Job: draw a vacuum gauge's sealing face against a metal gasket on the tool's male fitting.

Datum is the crest of the gauge's sealing bead. Behind it is a 12.65 collar with its rear face at 4.8, then an 8.9 neck that ends at a wider chamber at 25.5. The nut rides loose on this neck. Tightened, it bears on the collar's rear face and its mouth is 12.7 ahead of the crest. Slid back, it must leave the whole 4.8 head bare.

Thread 9/16-18 UNF (14.29 by 1.411), 19.05 across flats. The gasket, 11.9 by 0.7, lies on the bead and may sit at most 1.1 off the axis. Test helium must be able to reach it from outside. Tightening is an eighth of a turn past finger tight, over many gasket changes, without seizing. Pressure and cable add 170 N. Make 10,000 a year.

Stainless on stainless tends to seize, so the nut is 316 with silver on the inside only. It is turned and threaded from round bar, and the hexagon is then milled.

Mouth to crest is 12.7 and crest to collar face 4.8; a back wall of 3.1 makes the length 20.6 mm. The neck allows 25.5 − 4.8 = 20.7, so the head comes just bare.

The back bore is 9.1, free on the 8.9 neck. In front of it a 12.9 bore passes the collar and holds the gasket within 0.6 mm of the axis: 0.5 of play in the bore and 0.1 of the nut's own on the neck. The thread is 8.2 long, nearly six turns. Behind it a relief, 14.5 by 2.2, gives the tool room to run out, and a 30° cone leads the gasket into the bore.

A 2.4 hole runs through both sides, 7.5 from the back. Tightened, the crest lies at 7.9, so helium arrives right at the gasket. The hexagon's ends are chamfered at 30°.

The model, in build123d:

```python
"""Nut. z runs from its back face to its mouth; tightened, the sealing bead's crest lies at z = 7.9."""

import math
from build123d import *

EDGE = 0.2
CORNER_CLEAR = 0.25  # a chamfer that clears the tool's radius in the mating corner
SHOULDER_BACK = 4.8
BEAD_DEPTH = 12.7
NUT_AF, NUT_L, NUT_BORE, NUT_CORNER_D = 19.05, 20.6, 9.1, 21.7
NUT_COLLAR_D, NUT_COLLAR_L, NUT_CHAMFER, MOUTH_CHAMFER, LEAK_D, LEAK_Z = 18, 2.8, 30, 0.3, 2.4, 7.5
THREAD_D = 14.29
THREAD_CORE = 12.9
THREAD_L = 8.2
RELIEF_D, RELIEF_W, LEAD_IN = 14.5, 2.2, 30  # a cone leads from the relief into the core bore, which centres the gasket
LEAD_IN_L = (RELIEF_D - THREAD_CORE) / 2 / math.tan(math.radians(LEAD_IN))
NUT_WALL, RELIEF_Z = NUT_L - BEAD_DEPTH - SHOULDER_BACK, NUT_L - THREAD_L
NUT_BEVEL = (NUT_CORNER_D - NUT_COLLAR_D) / 2 * math.tan(math.radians(NUT_CHAMFER))


def half_section(*points):
    """A sketch to revolve about z, from (diameter, z) points."""
    with BuildSketch(Plane.XZ) as sketch:
        Polygon(*[(d / 2, z) for d, z in points], align=None)
    return sketch.sketch


with BuildPart() as nut:
    revolve(half_section(
        (NUT_BORE, 0), (NUT_COLLAR_D - 4 * EDGE, 0), (NUT_COLLAR_D, 2 * EDGE), (NUT_COLLAR_D, NUT_COLLAR_L),
        (NUT_CORNER_D, NUT_COLLAR_L + NUT_BEVEL), (NUT_CORNER_D, NUT_L - NUT_BEVEL), (NUT_COLLAR_D, NUT_L),
        (THREAD_D + 2 * MOUTH_CHAMFER, NUT_L), (THREAD_D, NUT_L - MOUTH_CHAMFER), (THREAD_D, RELIEF_Z), (RELIEF_D, RELIEF_Z),
        (RELIEF_D, RELIEF_Z - RELIEF_W), (THREAD_CORE, RELIEF_Z - RELIEF_W - LEAD_IN_L), (THREAD_CORE, NUT_WALL),
        (NUT_BORE + 2 * CORNER_CLEAR, NUT_WALL), (NUT_BORE, NUT_WALL - CORNER_CLEAR)), Axis.Z)
    with BuildSketch():
        RegularPolygon(NUT_AF / 2, 6, major_radius=False)
    extrude(amount=NUT_L, mode=Mode.INTERSECT)
    with Locations(Plane.XZ * Pos(0, LEAK_Z)):
        Hole(LEAK_D / 2)  # leak-test ports

result = nut.part
```
